- Reaches forward over a light box and steadies the top of the upright that carries a laser head.
- Datum: the middle of the frame beam inside the box's top; forward is toward the head.
- Front end: butts against a 5 mm plate, 277 mm forward, held by one M5 countersunk screw on the arm's axis.
- The arm lies on the box's flat top. Two angles with 25 mm legs grip its sides at 0 mm, with M4 screws 12.5 mm above the top that need slot nuts.
- A fixed M4 nut sits in the box's top 72 mm forward.
- Rear limit: the box's edge, 26 mm behind the datum.
- Load: a hand's push of 35 N at the front end, from any side. The head must not slew.
- Three a year, in damp air.

The side angles need a slot at mid-height, 12.5 mm up, which is just where 25 mm slotted profile has it. I saw 294.5 mm of it in 6063, so it ends 17.5 mm behind the datum, and anodise it.

Held by the angles alone, the arm could swing about them. A second fixing goes into the nut 72 mm forward. A sideways push of 35 N at the end then becomes 35 × 205 / 72 = 100 N at the angles.

That bolt passes down through the arm. A 7.5 mm counterbore lets its head rest on the upper slot's floor, so it bears on the core and not on the slot's thin lips; a 4.5 mm hole carries on below.

The profile's 4.2 mm core is the right size for an M5 thread, so the front end is simply tapped 13 mm deep. The cut ends are deburred by hand, before anodising.

The part in OpenSCAD (millimetres):

```openscad
// Upper arm. Its front end lies on z = 0, 277 mm forward of the brief's datum; z runs to the rear and y up.

$fn = 96;
eps = 0.01;

PROFILE = 35;
CORE_D = 4.2;
ARM = 25;
UPRIGHT = 20;
UPRIGHT_X = -292;
HEAD_X = UPRIGHT_X + UPRIGHT / 2;
ARM_PLATE = 5;
ARM_BOLT_X = -72;  // a second fixing keeps the arm from slewing; its head lies on the slot's floor
SEAT_D = 7.5;
CLEARANCE = 4.5;
CORNER_R = 1.5;

// T-slot: widths from its centre line, except the opening; depths from the face
opening = 6.2;
lip = 1.6;
wide = 7;
side = 4.1;
floor_half = 3.6;
deep = 7.5;

TAP_D = 5;
TAP_DEPTH = 13;

UPPER_ARM_L = PROFILE / 2 - HEAD_X - ARM_PLATE;
UPPER_ARM_SEAT_Z = ARM_BOLT_X - HEAD_X - ARM_PLATE;


// The T-slot in the upper face of a profile.
module slot() {
    half = [
        [floor_half, deep],
        [wide, side],
        [wide, lip],
        [opening / 2, lip],
        [opening / 2, -1]
    ];
    n = len(half);
    polygon([
        for (p = half) [p[0], ARM / 2 - p[1]],
        for (i = [n - 1 : -1 : 0]) [-half[i][0], ARM / 2 - half[i][1]]
    ]);
}

module profile_section() {
    difference() {
        offset(r = CORNER_R) square(ARM - 2 * CORNER_R, center = true);
        for (a = [0 : 90 : 270]) rotate(a) slot();
        circle(d = CORE_D);
    }
}

// The head's seat in the upper slot, and the bolt's way through the arm.
module bolt_seat() {
    translate([0, ARM / 2 - deep, 0])
        rotate([-90, 0, 0])
            cylinder(d = SEAT_D, h = deep + eps);
    translate([0, -ARM / 2 - eps, 0])
        rotate([-90, 0, 0])
            cylinder(d = CLEARANCE, h = ARM + 2 * eps);
}

difference() {
    linear_extrude(UPPER_ARM_L) profile_section();
    translate([0, 0, -eps]) cylinder(d = TAP_D, h = TAP_DEPTH + eps);
    translate([0, 0, UPPER_ARM_SEAT_Z]) bolt_seat();
}
```
